- Job: one of eight springs in an RJ45 socket, carrying gigabit signals from a plug's blade to a circuit board.
- Sizes in mm: y inwards from the cage's stop, z up. The plug slides on z 4.35 under a roof at 11.15, with its front stopping at y -9.5. Its blades' edges lie 5.89 to 6.15 below its upper face.
- Force on the blade: at least 0.98 N with any plug in that range.
- Slot: 0.55 wide, neighbours at 1.02 pitch. Floor at z 2.5 at y -18, rising 5 degrees inwards; front end y -17.4. A cap at z 6.2 limits the tip, and the heel is clamped near y -6.5.
- Board: 0.75 holes, top face z 5.5, alternately at y -7.2 and -5.95.
- Wear: frequent plugging, 0 to 70 °C.
- Yearly: 800,000 for each row of holes.

From the slot's front to the plug's stop is only about 8 mm, too short for a soft straight spring. A hairpin uses the length twice: forward from the heel under the plug, round an elbow, and back up to the blade.

I blank it on edge from 0.45 mm phosphor bronze, so the whole shape is a flat outline that needs no bending. The beams taper from 0.65 mm near the elbow, where bending is greatest, to 0.36. The elbow's top is at about z 4.3, just under the plug. Behind it a ramp rises at 28 degrees to meet the blades.

One outline serves both rows; only the tail moves. The tail is 0.36 x 0.45 mm and ends 0.4 above the board for soldering. Gold over nickel takes the wear.

I estimate 1.0 to 2.6 N, to be tested. With the blades' edges at 6.15 and the plug on the floor, the elbow's notch yields at its skin.

The part in CadQuery (millimetres):

```python
"""Contact."""

from math import cos, radians, tan
import cadquery as cq

FACE = -18
TROUGH_Z = 2
TROUGH_SLOPE = 5
KEEL_T = 0.5
CONTACT_T = 0.45
CONTACT_SLOPE = 28
CONTACT_Y, KNEE = (-17.25, -9.1), (-12.4, 4.7)  # elbow and tip; where the ramp begins
BEAM, ROOT, ELBOW, TAPER_Y, HEEL_Y = 0.36, 0.65, 0.75, -12, -7.6
TAIL_Y, TAIL_Z = (-7.2, -5.95), 5.9  # two rows


def trough(y):
    """Height of the slotted plastic's sloping underside, KEEL_T below the slot's floor."""
    return TROUGH_Z + (y - FACE) * tan(radians(TROUGH_SLOPE))


def groove_floor(y):
    return trough(y) + KEEL_T


def contact_outline(tail_y):
    """A contact's side view, as corners with their radii, in two runs: from the heel round the outside to the tip, and back inside."""
    (front, tip), (knee_y, knee_z), lean = CONTACT_Y, KNEE, radians(CONTACT_SLOPE)
    notch, end, tail = front + ELBOW, TAIL_Y[1] + BEAM / 2, (tail_y - BEAM / 2, tail_y + BEAM / 2)
    leg, slit, tip_z = groove_floor(HEEL_Y), groove_floor(notch) + ROOT, knee_z + (tip - knee_y) * tan(lean)
    outside = [(end, groove_floor(end), 0), (HEEL_Y, leg, 1), (TAPER_Y, leg, 2), (notch, groove_floor(notch), 1), (front, groove_floor(front), 0.3),
               (front, slit + BEAM + ROOT, 0.5), (knee_y, knee_z, 1.1), (tip, tip_z, 0.1)]
    inside = [(tip, tip_z - BEAM / cos(lean), 0.1), (knee_y + BEAM * tan(lean / 2), knee_z - BEAM, 1.5), (notch, slit + BEAM, 0.17), (notch, slit, 0.17),
              (TAPER_Y, leg + BEAM, 2), (tail[0], groove_floor(tail[0]) + BEAM, 0.15), (tail[0], TAIL_Z, 0.1), (tail[1], TAIL_Z, 0.1)]
    if tail[1] < end:
        inside.append((tail[1], groove_floor(tail[1]) + BEAM, 0.15))
    return outside, inside + [(end, groove_floor(end) + BEAM, 0)]


def make_contact(tail_y):
    """Drawn free; the cap presses its tip 0.2 down. A blade presses its ramp with 1 to 2.6 N, and the rest then lies under the plug's body."""
    outside, inside = contact_outline(tail_y)
    corners = [(y, z) for y, z, _ in outside + inside]
    view = cq.Sketch().polygon(corners + corners[:1])
    for y, z, radius in outside[1:] + inside[:-1]:
        view = view.reset().vertices(cq.selectors.NearestToPointSelector((y, z, 0))).fillet(radius)
    return cq.Workplane("YZ", origin=(-CONTACT_T / 2, 0, 0)).placeSketch(view.reset()).extrude(CONTACT_T)


contact = make_contact(TAIL_Y[0])

result = contact
```
